A light steel channel lies along the outside of a conveyor rail, toes against the web, and keeps the roller axles in. It is held by 1/4-20 bolts put in from the other side of the web, where the heads are; nobody can hold a nut inside the channel. Design the piece inside the channel that each bolt pulls on.

With the bolt's axis as datum, the channel is 25.4 mm wide and 19.05 mm deep inside. The nearest axles are 57 mm away along the channel and 20 mm across corners. The bolt is 31.75 mm long and passes a 6.35 mm web first. The channel has a 7.15 mm hole for its tip.

An axle can push on the channel with 100 N. Tightening must not squeeze the channel's toes out of shape. Six per conveyor, 720 a year.

This is a nut that is also a spacer. A 19.05 mm square bar exactly fills the channel's depth, so the bolt clamps block against web, and the channel's toes aren't crushed.

The bar is mild steel, so it can be welded into the channel, and it is sawn to 38.1 mm. Across the channel it leaves 3 mm each side. Along it, each end is 19 mm from the bolt, while the nearest axle begins 47 mm away, so there is room to weld both ends.

The hole is drilled through and tapped 1/4-20. With 19 mm of depth the bolt has 15 turns, far more than 100 N needs, and 6.35 mm of steel remains beside it. The bolt's tip comes out through the hole in the channel. The hole is central, so the block can be turned end for end.

The part in OpenSCAD (millimetres):

```openscad
// Keeper block. Welded into the keeper at both its ends; the bolt draws it onto the rail's web.

$fn = 96;

inch = 25.4;
screw_d = inch / 4;
keeper_depth = 7 / 8 * inch;
keeper_wall = inch / 8;
keeper_block = keeper_depth - keeper_wall;  // square bar, as high as the keeper is deep inside
keeper_block_l = 1.5 * inch;
eps = 0.01;

difference() {
    translate([-keeper_block / 2, -keeper_block_l / 2, 0])
        cube([keeper_block, keeper_block_l, keeper_block]);
    // tapped 1/4-20
    translate([0, 0, -eps])
        cylinder(d = screw_d, h = keeper_block + 2 * eps);
}
```
